- Carries the belt-driven input shaft of a robot's elbow reducer and keeps the reducer's grease in.
- Datum: the outer face of the arm's cheek, inward positive.
- The cheek is 6 mm thick with a 70 mm bore. Behind it the reducer has a 70 mm recess from 6 to 9 mm.
- The reducer's spinning wave generator has a 38 mm dish, whose floor is at 16.5 mm.
- Eight M5 screws on a 96 mm circle run through to the reducer.
- The shaft's two ball bearings, 15 × 28 × 7, fill -3 to 11 mm. An oil seal 18 × 24 × 4 follows on the reducer's side.
- Outside, a 1.5 mm retaining plate covers the bearings; the pulley starts at -5 mm.
- Belt pull: 110 N at peak (157 Nm at the elbow, through 100:1 at about 75% efficiency, on a 38.2 mm pulley) plus tension, at -11.5 mm.
- 400 a year.

The shaft must run true to the reducer, not just to the cheek. So a 69.96 mm spigot passes through the cheek and 2.8 mm into the reducer's recess, stopping 0.2 mm short of its floor. The 3 mm flange then seats on the cheek and takes the eight screws. Grease can creep past the spigot, which is a slip fit, so the flange closes on liquid sealant.

The bearings sit side by side, as near the belt as the retaining plate allows. Their 28 mm bore steps down to 24 mm for the seal, and that step is also the shoulder for the bearings' outer rings.

The seal would hit the wave generator if it had no dish. The housing's nose is therefore 36 mm across and ends at 15.5 mm: 1 mm clear of the dish all round and 1 mm off its floor, with 4 mm of wall round the bearings.

All of it is round, so it is turned from 6061 bar, then drilled and anodised.

The part in CadQuery (millimetres):

```python
"""J3 input housing."""

import cadquery as cq

CLEAR = {2.5: 2.9, 3: 3.4, 4: 4.5, 5: 5.5, 6: 6.6, 8: 9}  # ISO 273 medium
FIT = 0.04  # comes off the spigot's diameter, so that it slips into the cheek and the recess
LEAD = 0.5  # lead-in chamfer
BEARINGS = {"6902": (15, 28, 7)}
J3_SEAL = (18, 24, 4)
UNIT3 = dict(d=107, circle=96, screw=5, count=8, recess=70)
RECESS_DEEP = 3
CHEEK_IN = 60
LOBE_FLOOR = 66
INPUT_HOUSING_THICK = 3

_, outside, wide = BEARINGS["6902"]
spigot, lip = LOBE_FLOOR - CHEEK_IN + RECESS_DEEP - 0.2, J3_SEAL[2] + LEAD

# flange, spigot and seal boss
body = (
    cq.Workplane("XY", origin=(0, 0, -INPUT_HOUSING_THICK))
    .circle(UNIT3["d"] / 2)
    .extrude(INPUT_HOUSING_THICK)
    .edges("%CIRCLE")
    .chamfer(LEAD)
    .faces(">Z")
    .workplane()
    .circle((UNIT3["recess"] - FIT) / 2)
    .extrude(spigot)
    .faces(">Z")
    .edges()
    .chamfer(LEAD)
    .faces(">Z")
    .workplane()
    .circle((outside + 8) / 2)
    .extrude(lip + 2 * wide - INPUT_HOUSING_THICK - spigot)
    .faces(">Z")
    .edges()
    .chamfer(LEAD)
)

# seat for two bearings, with the seal's bore beyond it
body = body.faces("<Z").workplane().cboreHole(J3_SEAL[1], outside, 2 * wide)
body = body.edges(cq.selectors.RadiusNthSelector(0)).chamfer(LEAD)
body = body.faces("<Z").edges(cq.selectors.RadiusNthSelector(0)).chamfer(LEAD)

# screw holes through the flange
result = (
    body.faces("<Z")
    .workplane()
    .polarArray(UNIT3["circle"] / 2, 0, 360, UNIT3["count"])
    .hole(CLEAR[UNIT3["screw"]], INPUT_HOUSING_THICK)
)
```
